A round mirror head tilts between two matching arms, and you're designing the arm. Origin: the middle of the level tilt axis.

At the top, the arm joins a steel pivot barrel, 11 mm across, lying along the tilt axis. The barrel has a flat seat cut 1 mm deep into its underside, to an 8.6 mm round outline, centred 124 mm out and 4.5 mm below the axis. Across the barrel the flat runs out at 6.3 mm wide. At the bottom, the arm enters a 7.1 mm socket in a hub. The socket's axis starts on the centreline 128.1 mm below the origin and rises outward at 4 degrees; its mouth is 13.8 mm out. The opposite arm enters from the other side, so stop short of the centreline. The hub takes a 2.5 x 16 mm spring pin square to the socket, in the upright plane, 7 mm along it.

The head's round rim sweeps a 107 mm radius. The arm carries 0.85 N m of tilting friction, and 39 N at its tip if the mirror is lifted by it. It's a visible, bright part for damp rooms; 40,000 a year.

Lifting decides the section. At the hub's mouth the moment is 39 N x 110 mm = 4.3 N m. A 7 mm round rod has a section modulus of 33.7 mm³, so it sees 127 MPa, little more than half the yield of mild steel S235. It also fits the 7.1 mm socket with room for chrome.

The rod is bent cold round one form: a single arc of 119 mm centreline radius through 86 degrees, then a short straight end for the socket. It passes well outside the rim's sweep. The straight end stops 1 mm short of the centreline, which keeps the two arms apart.

A 2.5 mm cross hole takes the spring pin. It halves the section modulus, but the bending moment has halved there too. The friction loads each side of the pin with about 0.85 / 0.007 = 120 N.

The top is upset into a collar 8.5 mm across and 4 mm long. It fits up into the barrel's seat and gives the weld a longer run than the bare rod would. Arm and barrel are polished and chromed together after welding.

The part in CadQuery (millimetres):

```python
"""Yoke. One half of the yoke, about the centre of its arc."""

from math import cos, radians, sin, tan
import cadquery as cq

AXIS_Z = 358.5
YOKE_D = 7
YOKE_X = 124
YOKE_R = 119
YOKE_DROP, COLLAR_D, COLLAR_L = 4.5, 8.5, 4  # each half of the yoke ends in an upset collar, welded under its sleeve
YOKE_SLANT = 4
YOKE_GAP = 1
LOCK_D = 2.5
LOCK_L = 16
LOCK_X = 7
ARC_X, ARC_Z = YOKE_X - YOKE_R, AXIS_Z - YOKE_DROP - COLLAR_L  # centre of a half's arc
SLANT = radians(YOKE_SLANT)
YOKE_Z = ARC_Z - YOKE_R / cos(SLANT) - ARC_X * tan(SLANT)  # where the axes of the two ends cross
YOKE_STRAIGHT = (ARC_X + YOKE_R * sin(SLANT)) / cos(SLANT)


def yoke_axis(z=YOKE_Z):
    """On the axis of the right yoke half's straight end, with x along it and z along its pin."""
    return cq.Location((0, 0, z), (0, -YOKE_SLANT, 0))


YOKE_END = cq.Location((-ARC_X, 0, 0)) * yoke_axis(YOKE_Z - ARC_Z)  # in the yoke half's own frame
OUTWARD = cq.Location((0, 0, 0), (0, 90, 0))

arc = (
    cq.Workplane("XY")
    .moveTo(YOKE_R, 0)
    .circle(YOKE_D / 2)
    .revolve(90 - YOKE_SLANT, (0, 0, 0), (0, 1, 0))
)
collar = cq.Workplane("XY").moveTo(YOKE_R, 0).circle(COLLAR_D / 2).extrude(COLLAR_L)
straight = (
    cq.Workplane(cq.Plane(YOKE_END * cq.Location((YOKE_GAP, 0, 0)) * OUTWARD))
    .circle(YOKE_D / 2)
    .extrude(YOKE_STRAIGHT - YOKE_GAP)
)
lock = (
    cq.Workplane(cq.Plane(YOKE_END))
    .moveTo(LOCK_X, 0)
    .circle(LOCK_D / 2)
    .extrude(LOCK_L / 2, both=True)
)

yoke = arc.union(collar).union(straight).cut(lock)

result = yoke
```
